An air cleaner stands in an upright U-shaped duct, open to the front. Close off a suction chamber in it, so that the fan draws air only through the filter, and carry the fan.

Datum is the fan's axis on the duct's front flanges. The duct is 94 wide inside and 71.5 deep; its flanges make it 130 wide. The fan is 120 square, with holes 105 apart that match threads in the flanges. It blows outward.

The filter below has a frame 86 × 58. Its top is 76 below the axis and its centre 39 behind the flanges. A plasma cell, 92 wide, 70 deep and 130 tall, stands centred on the axis against the duct's back; its lead leaves upward, 28 to the right, seen from the front, and 22 behind the flanges.

The suction is about 160 Pa. 600 a year; filters are changed often, so the filter side must seal again each time.

One bent sheet can be front, roof and floor of the chamber, while the duct supplies the other three sides. At 160 Pa the air's load is a few newtons. The foam under the floor pushes harder: soft foam 5 mm thick, squeezed to 3.5 mm, presses with some 10 kPa, which is 11 N on the 1088 mm² of the filter's frame. Beside its opening the floor is only two strips 7.5 mm wide. They are stressed to about 50 N/mm², and the rear edge rises by up to half of the 1.5 mm squeeze. What is left still presses with some 5 kPa, far more than the suction's 0.16 kPa. So 1.5 mm aluminium is enough, laser-cut and bent twice.

Roof and floor are 93 mm wide, 0.5 mm clear of each duct wall, and stop 0.5 mm short of its back. Those gaps are left for foam seals. The floor's underside is 72.5 mm below the axis, which leaves 3.5 mm over the filter for foam that is squeezed again whenever a filter goes in.

The floor's only opening is 78 × 50 mm, 4 mm inside the filter's frame all round, so the frame backs the seal. The front is 128 mm wide to lie on the duct's flanges. It has a 114 mm hole for the fan, and the fan's four screws hold both. The roof is 78 mm above the axis, clear of the cell, with a 6 mm hole for the lead's rubber grommet, without which the cut edge would chafe the lead.

The part in FreeCAD (millimetres):

```python
"""Fan plate. Front, roof and floor of the suction chamber, whose only inlet is the window over the filter.

The fan's axis meets the duct's front flanges at (0, -170, 568); z points up, and the fan blows toward -y.
"""

import FreeCAD as App
import Part
from FreeCAD import Vector

CLEAR = {3: 3.4, 4: 4.5, 5: 5.5, 6: 6.6, 8: 9}  # ISO 273 medium
LEAD_IN = 0.5
VENT_Z = 568
HATCH_Z = (420, 496)
DUCT_W = 130
DUCT_Y = (-170, -96)
DUCT_T = 2.5
DUCT_MOUTH = 94
PLASMA_LEAD = (28, -148)
LEAD_HOLE = 6
FAN_PLATE_TOP = 646
SHELF_T = 1.5
DRAWER_T = 2.4
FILTER = (86, 58, 68.5)
FILTER_LEDGE = 4
FILTER_CORNER = 3
DUCT_SEAL_GAP = 3.5
DRAWER_Z = HATCH_Z[0] + 1
DRAWER_H = HATCH_Z[1] - HATCH_Z[0] - 5
AIR_FAN = (120, 105)


def grid(dx, dy):
    return [(x * dx / 2, y * dy / 2) for x in (-1, 1) for y in (-1, 1)]


def rounded_block(width, y, z, radius):
    """A block between two y and two z, centred on x = 0, with its front edges rounded."""
    block = Part.makeBox(width, y[1] - y[0], z[1] - z[0], Vector(-width / 2, y[0], z[0]))
    edges = [e for e in block.Edges if abs(e.CenterOfMass.x) < 1e-4 and abs(e.CenterOfMass.y - y[0]) < 1e-4]
    return block.makeFillet(radius, edges)


def drilled(places, direction, d, depth):
    """Holes that start 2 mm above each place and run along the direction."""
    return [Part.makeCylinder(d / 2, depth + 2, place - direction * 2, direction) for place in places]


def air_fan_screws(y):
    return [Vector(x, y, VENT_Z + z) for x, z in grid(AIR_FAN[1], AIR_FAN[1])]


def filter_y():
    return DUCT_Y[1] - DUCT_T - 1 - DRAWER_T - FILTER[1] / 2


def filter_window(z, height):
    dx, dy = FILTER[0] - 2 * FILTER_LEDGE, FILTER[1] - 2 * FILTER_LEDGE
    opening = Part.makeBox(dx, dy, height, Vector(-dx / 2, filter_y() - dy / 2, z))
    return opening.makeFillet(FILTER_CORNER, [e for e in opening.Edges if e.BoundBox.ZLength > height / 2])


t, front, back, low, top = SHELF_T, DUCT_Y[0] - SHELF_T, DUCT_Y[1] - DUCT_T - LEAD_IN, DRAWER_Z + DRAWER_H + DUCT_SEAL_GAP, FAN_PLATE_TOP
width = DUCT_MOUTH - 2 * LEAD_IN
plate = rounded_block(width, (front, back), (low, top), 2 * t)
plate = plate.cut(rounded_block(width, (front + t, back), (low + t, top - t), t))
plate = plate.fuse(Part.makeBox(DUCT_W - 2, t, top - low - 6 * t, Vector(1 - DUCT_W / 2, front, low + 3 * t)))
plate = plate.removeSplitter()

inward, down = Vector(0, 1, 0), Vector(0, 0, -1)
holes = drilled([Vector(0, front, VENT_Z)], inward, AIR_FAN[0] - 6, t + 0.1)
holes += drilled(air_fan_screws(front), inward, CLEAR[4], t + 1)
holes += drilled([Vector(*PLASMA_LEAD, top)], down, LEAD_HOLE, t + 1)
holes.append(filter_window(low, t))
for hole in holes:
    plate = plate.cut(hole)

result = plate.removeSplitter()
Part.show(result)
```
